An air-driven carriage needs an adjustable rear stop; one per platform, 60 a year. An M2.5 x 28 fully threaded screw with a 2 mm lock nut does the stopping. Your part holds it.

Datum: deck surface, midway between two M2.5 threads that lie 43.5 apart across the line of travel. The carriage is 31 wide. Its flat rear face spans 0.5 to 4.0 mm above the deck. At the end of the feed that face is 18.8 mm inward of the datum. The screw must be able to stop it anywhere from 1 to 22 mm further out, so at the longest setting the carriage reaches 3.2 mm past the datum. The case ends 8.2 mm outward of it, and the deck's top edge there has a 1.2 mm chamfer, which leaves room for the lock nut's corners.

The carriage arrives with up to 46 N. The user sets the screw from outside with a hexagon key.

At its longest stroke the carriage runs past the line of the fixing screws, so a straight bar on that line would be in the way. I make a U, 50 x 15.5 overall. Its legs are 6.7 mm wide and leave 36.6 mm between them, 2.8 mm on each side of the carriage. The bar lies behind, 0.2 mm clear of the carriage at 22 mm.

It is milled from aluminium, 4.8 mm thick. The stop screw's thread runs through the bar at half height, 2.4 mm above the deck, so the whole tip lands on the carriage's flat face.

The bar is 4.6 mm deep, which gives the screw ten pitches. With 46 N in the middle of a 43.5 mm span it carries 500 N·mm. Beside the thread 2.3 mm of height is left, so the stress is 500/8.1 = 62 MPa, well inside the alloy's strength. The inside corners have a 1.2 mm radius for the cutter.

The model, in FreeCAD:

```python
"""Stop bracket. It stands on the deck at z = 0, with +y inward. The origin is in the middle of the lower edge of the bar's outer face, so the brief's datum is at y = 8."""

import FreeCAD as App
import Part
from FreeCAD import Vector

CLEAR = {2: 2.4, 2.5: 2.9, 3: 3.4, 5: 5.5}
STOP_W, STOP_L, STOP_T, STOP_BAR, STOP_LEG = 50, 15.5, 4.8, 4.6, 6.7
STOP_R = 1.2  # inside corners
STOP_SCREWS = [(s * 21.75, 8) for s in (-1, 1)]
Y = Vector(0, 1, 0)
Z = Vector(0, 0, 1)

STOP_OUTLINE = [(-STOP_W / 2, 0), (STOP_W / 2, 0), (STOP_W / 2, STOP_L), (STOP_W / 2 - STOP_LEG, STOP_L), (STOP_W / 2 - STOP_LEG, STOP_BAR),
                (STOP_LEG - STOP_W / 2, STOP_BAR), (STOP_LEG - STOP_W / 2, STOP_L), (-STOP_W / 2, STOP_L)]

points = [Vector(x, y, 0) for x, y in STOP_OUTLINE]
bracket = Part.Face(Part.makePolygon(points + points[:1])).extrude(Z * STOP_T)

corners = [Vector(s * (STOP_W / 2 - STOP_LEG), STOP_BAR, STOP_T / 2) for s in (-1, 1)]
inside = [e for e in bracket.Edges if any(e.CenterOfMass.distanceToPoint(c) < 0.01 for c in corners)]
bracket = bracket.makeFillet(STOP_R, inside)

holes = [Part.makeCylinder(CLEAR[2.5] / 2, STOP_T, Vector(x, y, 0), Z) for x, y in STOP_SCREWS]
holes.append(Part.makeCylinder(2.5 / 2, STOP_BAR, Vector(0, 0, STOP_T / 2), Y))
for hole in holes:
    bracket = bracket.cut(hole)

result = bracket
Part.show(result)
```
